Between a steel M4 x 3 set screw and the M10 x 1 thread of a ball screw, something must pass on the locking force without marking that thread. It is dropped by hand into the nut's M4 tapped side hole, whose core is 3.24 mm wide; from the thread's crests to the mouth there are 5.5 mm, and the set screw must end below the mouth. The screw is tightened to 1.47 N m and may be backed off and reused; 5,000 pieces a year.

Brass is softer than the steel thread, so the pad takes the marks. The set screw pushes with about 1.47/(0.2 × 0.004) = 1.84 kN. Over the pad's 7.5 mm² that is 243 MPa, enough to bed the brass onto the thread's crests.

- At 3.1 mm across it slides through the 3.24 mm core.
- At 1.5 mm long its diagonal is 3.44 mm, more than the core, so it can't turn over on the way in.
- Pad and screw together take 4.5 of the 5.5 mm, which leaves the screw 1 mm below the mouth.

It is a plain cylinder with two equal ends, so either may go in first. I turn, face and part it from C360 rod, and tumble it to take off the burrs that could jam in the hole.

The model, in build123d:

```python
"""Pad."""

from build123d import *

PAD_D, PAD_L = 3.1, 1.5  # it slides through the M4 core and can't turn over in it

with BuildPart() as pad:
    with BuildSketch():
        Circle(PAD_D / 2)
    extrude(amount=PAD_L)

result = pad.part
```
